This is the lower of two plates that clamp the four arms of a 2.1 kg quadcopter. Measure from the aircraft's centre, x to the right and y forward.

- The arms lie on top at ±41.35° to the x axis, on both sides. Each has M3 screws at 25, 40 and 52.5 mm from the centre; the outermost also holds the landing stand below.
- Four M3 screws on a 20 x 20 mm square pass up into the arms' central key.
- A power socket's holder hangs below on two M3 screws at (−38, ±16), driven from underneath. Their upper ends can't be reached once the arms are in.
- Two 5 mm battery leads run side by side under the plate along y = 0 and must be tied near x = 30.
- A 100 N knock at one motor presses an arm down on the plate with about 415 N at 25 mm.
- Damp, dusty air; 100 a year.

The holder's screws need captive nuts, and that settles the alloy: plain steel clinch nuts must sink into the sheet, which 6061-T6 allows and harder 7075-T6 doesn't. Their two 4.2 mm holes stay sharp-edged. All other screw holes are 3.2 mm and chamfered at both mouths.

The plate is milled from 2.5 mm sheet, 92 x 82 mm with 7 mm corners, so that it holds all three screws of each arm. The front and rear edges are hollowed 13 mm deep between the arms, where no screw needs it. A 14 mm centre hole and two windows save more weight.

Two slots, 6 x 3.2 mm, lie 6.6 mm either side of y = 0 at x = 29.5. A cable tie through them passes just outside the pair of leads, which is 10 mm wide. The stress under the 415 N load is still to be tested.

The model, in CadQuery:

```python
"""Bottom plate. Of an alloy that is soft enough to flow into the plug holder's clinch nuts."""

import math
import cadquery as cq

CORNERS = [(-1, -1), (1, -1), (1, 1), (-1, 1)]  # rear left, rear right, front right, front left
SIDES = (-1, 1)
M3_CLOSE = 3.2
PRESS_NUT_HOLE = 4.2
HOLE_LEAD_IN = 0.3
ROTOR_X = 125
ROTOR_Y = 110  # half the fore-and-aft spacing
ARM_ANGLE = math.degrees(math.atan2(ROTOR_Y, ROTOR_X))
ARM_ANGLES = [180 + ARM_ANGLE, -ARM_ANGLE, ARM_ANGLE, 180 - ARM_ANGLE]
PLATE_T = 2.5
ARM_SCREWS = (25, 40)
STAND_SCREW = 52.5
KEY_BORE = 14
STACK_PITCH = 20  # 20 x 20 controller pattern
BOTTOM_W, BOTTOM_L, BOTTOM_R = 92, 82, 7
WINDOW_R = 4
BLEND_R = 6
TIE_SLOT_L = 6
TIE_SLOT_W = 3.2
LEAD_TIE_X = 29.5
XT90_X = -38
HOLDER_SCREW_Y = 16
BATTERY_LEAD_D = 5


def polar(radius, angle):
    return radius * math.cos(math.radians(angle)), radius * math.sin(math.radians(angle))


def on_arms(*stations):
    return [polar(station, angle) for angle in ARM_ANGLES for station in stations]


def square(width, length, y=0):
    return [(sx * width / 2, y + sy * length / 2) for sx, sy in CORNERS]


STACK = square(STACK_PITCH, STACK_PITCH)
HOLDER_SCREWS = [(XT90_X, side * HOLDER_SCREW_Y) for side in SIDES]


def led_in_hole(d, thickness):
    """A through hole from z = 0 up, chamfered at both mouths. Holes for press nuts stay sharp."""
    bore, mouth = d / 2, d / 2 + HOLE_LEAD_IN
    return (
        cq.Workplane("XZ")
        .polyline([(0, 0), (mouth, 0), (bore, HOLE_LEAD_IN), (bore, thickness - HOLE_LEAD_IN), (mouth, thickness), (0, thickness)])
        .close()
        .revolve(360, (0, 0), (0, 1))
    )


def waisted(width, length, corner, end_waist):
    """A plate with hollow ends; a waist is (chord, depth)."""
    chord, depth = end_waist
    radius = chord ** 2 / (8 * depth) + depth / 2
    return (
        cq.Workplane("XY")
        .box(width, length, PLATE_T, centered=(True, True, False))
        .edges("|Z")
        .fillet(corner)
        .pushPoints([(0, side * (length / 2 - depth + radius)) for side in SIDES])
        .circle(radius)
        .cutBlind(PLATE_T)
        .edges("|Z")
        .filter(lambda e: abs(abs(e.Center().x) - chord / 2) < 0.01)
        .fillet(BLEND_R)
    )


hole = led_in_hole(M3_CLOSE, PLATE_T)
window = (
    cq.Workplane("XY")
    .box(12, 18, PLATE_T, centered=(True, True, False))
    .edges("|Z")
    .fillet(WINDOW_R)
    .translate((-34, 0, 0))
)
tie_slot_y = BATTERY_LEAD_D + TIE_SLOT_W / 2

plate = (
    waisted(BOTTOM_W, BOTTOM_L, BOTTOM_R, (62, 13))
    .cut(window)
    .pushPoints([(0, 0)])
    .circle(KEY_BORE / 2)
    .cutBlind(PLATE_T)
    .pushPoints([(38.5, 0)])
    .slot2D(28, 7, 90)
    .cutBlind(PLATE_T)
    .pushPoints([(LEAD_TIE_X, side * tie_slot_y) for side in SIDES])  # for the tie round the battery's leads
    .slot2D(TIE_SLOT_L, TIE_SLOT_W)
    .cutBlind(PLATE_T)
    .pushPoints(HOLDER_SCREWS)
    .circle(PRESS_NUT_HOLE / 2)
    .cutBlind(PLATE_T)
)
for x, y in on_arms(*ARM_SCREWS, STAND_SCREW) + STACK:
    plate = plate.cut(hole.translate((x, y, 0)))

result = plate
```
